Two 12.5 kg batteries stand end to end in a pump robot and must be held down and kept from sliding lengthwise on slopes of 30 degrees; a tray already holds them sideways. Taking the tops of two M8 tapped bosses as datum, the bosses are 524 mm apart, and midway between them the batteries form a block 476 mm long and 129 mm wide whose top is 192 mm up. The terminal clamps begin 25 mm from the block's long centre line, a 4 mm rubber lining that works best when squeezed by a fifth goes between, and 40 sets a year see damp and vibration.

One bent strip can press on the tops and both ends at once. It is laser-cut from 3 mm S235 and folded four times into a hat shape, with a foot on each boss.

The inside measures 482.4 mm by 195.2 mm above the bosses. That leaves 3.2 mm for the 4 mm lining at each end and on top, so the rubber at the two upper corners is squeezed by a fifth when the feet seat, and nobody has to judge the bolts' pull. Between the corners the strip is too limp for that: 384 × 210,000 × 67.5 × 0.8 / 482³ = 39 N, spread along the top, bow it up by the whole 0.8 mm, and the rubber pushes back with many times as much. So each battery is gripped at its outer end, while its inner end is held by its weight and the strip's light spring.

The strip is 30 mm wide and runs along the centre line, which keeps it 10 mm from the live terminal clamps. On a 30 degree slope the batteries push with 25 × 9.81 × 0.5 = 123 N. Shared by two legs, that bends a foot with about two thirds of 61 N × 195 mm, or 7.9 N m. Over 45 mm³ this is 176 MPa, below the steel's 235, without counting friction. The feet have 9 mm holes for M8 bolts.

CAD program (FreeCAD, mm):

```python
"""Battery strap."""

import FreeCAD as App
import Part
from FreeCAD import Vector

SIDES = (-1, 1)  # left, right
CLEAR = {4: 4.5, 5: 5.5, 6: 6.6, 8: 9, 10: 11, 12: 13.5, 16: 17.5}  # clearance holes
DECK_T = 3
TANK_TOP = 735
STUB_H = 15
SEAT_Z = TANK_TOP + STUB_H
SKIN_T = 2
BATTERY = (238, 129, 205)
STRAP_BOLT = 262


def bend_edges(shape, corners):
    """Edges across the strap at the given (x, z) corners, on the left and the right."""
    return [e for e in shape.Edges
            if any((e.CenterOfMass - Vector(s * x, 0, z)).Length < 0.01 for x, z in corners for s in SIDES)]


def bent_strip(path, half, t, radius):
    """A strip that is bent along an (x, z) path and reaches half to each side in y.

    The path is that of a hat, from the left foot to the right one, and the metal lies above and outside it;
    radius is the inside radius.
    """
    foot, x, top = path[-1][0], path[-2][0], path[2][1]
    back = [(foot, t), (x + t, t), (x + t, top + t), (-x - t, top + t), (-x - t, t), (-foot, t)]
    points = [Vector(px, -half, pz) for px, pz in path + back]
    strip = Part.Face(Part.makePolygon(points + points[:1])).extrude(Vector(0, 2 * half, 0))
    strip = strip.makeFillet(radius, bend_edges(strip, [(x + t, t), (x, top)]))
    return strip.makeFillet(radius + t, bend_edges(strip, [(x, 0), (x + t, top + t)]))


LINER_T = 4
LINER_SQUEEZE = 0.8
STRAP_HALF, STRAP_H = (size + LINER_T - LINER_SQUEEZE for size in (BATTERY[0], TANK_TOP + SKIN_T + BATTERY[2] - SEAT_Z))

x, top, foot = STRAP_HALF, STRAP_H, STRAP_BOLT + 14
part = bent_strip([(-foot, 0), (-x, 0), (-x, top), (x, top), (x, 0), (foot, 0)], 15, DECK_T, 3)
for s in SIDES:
    part = part.cut(Part.makeCylinder(CLEAR[8] / 2, DECK_T, Vector(s * STRAP_BOLT, 0, 0)))

result = part
Part.show(result)
```
